- The job: a foot under a welded beam, so that a slide stands flat on its user's frame.
- 750 a year, five to a beam at 750 mm pitch.
- Datum: the pad's centre. Two M12 screws come up from the frame, 60 mm either side, across the beam.
- Above it is a square steel tube with an 8 mm wall and an underside flat for 176 mm. The M12 threads may run on into that wall, and need at least 14 mm in all.
- After stress relief the beam may be 1.5 mm out of straight; the five feet must end in one plane.
- One foot can carry nearly the whole moving load, 5.3 kN.

Milling the long tube itself would thin its wall, so the flatness goes into a separate pad of S235, welded on. It is sawn from 60 × 12 mm flat, 160 mm long. That leaves 8 mm of flat tube at each end for the weld, and 20 mm of steel beyond each screw's centre.

The 12 mm flat is milled and ground to 8 mm after welding and stress relief. The 4 mm of stock takes up the beam's 1.5 mm of bow and still cleans up every pad to one plane. With the tube's 8 mm wall, the M12 threads are 16 mm long.

Pressure on the frame is low: 5,300 N / (160 × 60 mm²) = 0.6 MPa.

CAD program (build123d, mm):

```python
"""Mounting pad. Lies upside down, its length along y. The five are finished first, to one plane, and the beam then stands on them while the seats for rails and rack on its top are machined."""

from build123d import *

PAD_STOCK = 4
MOUNT_W = 160
MOUNT_L = 60
MOUNT_T = 12 - PAD_STOCK
MOUNT_HOLES = 120
UP = (Align.CENTER, Align.CENTER, Align.MIN)

with BuildPart() as pad:
    Box(MOUNT_L, MOUNT_W, MOUNT_T, align=UP)
    with GridLocations(0, MOUNT_HOLES, 1, 2):
        Hole(12 / 2)

result = pad.part
```
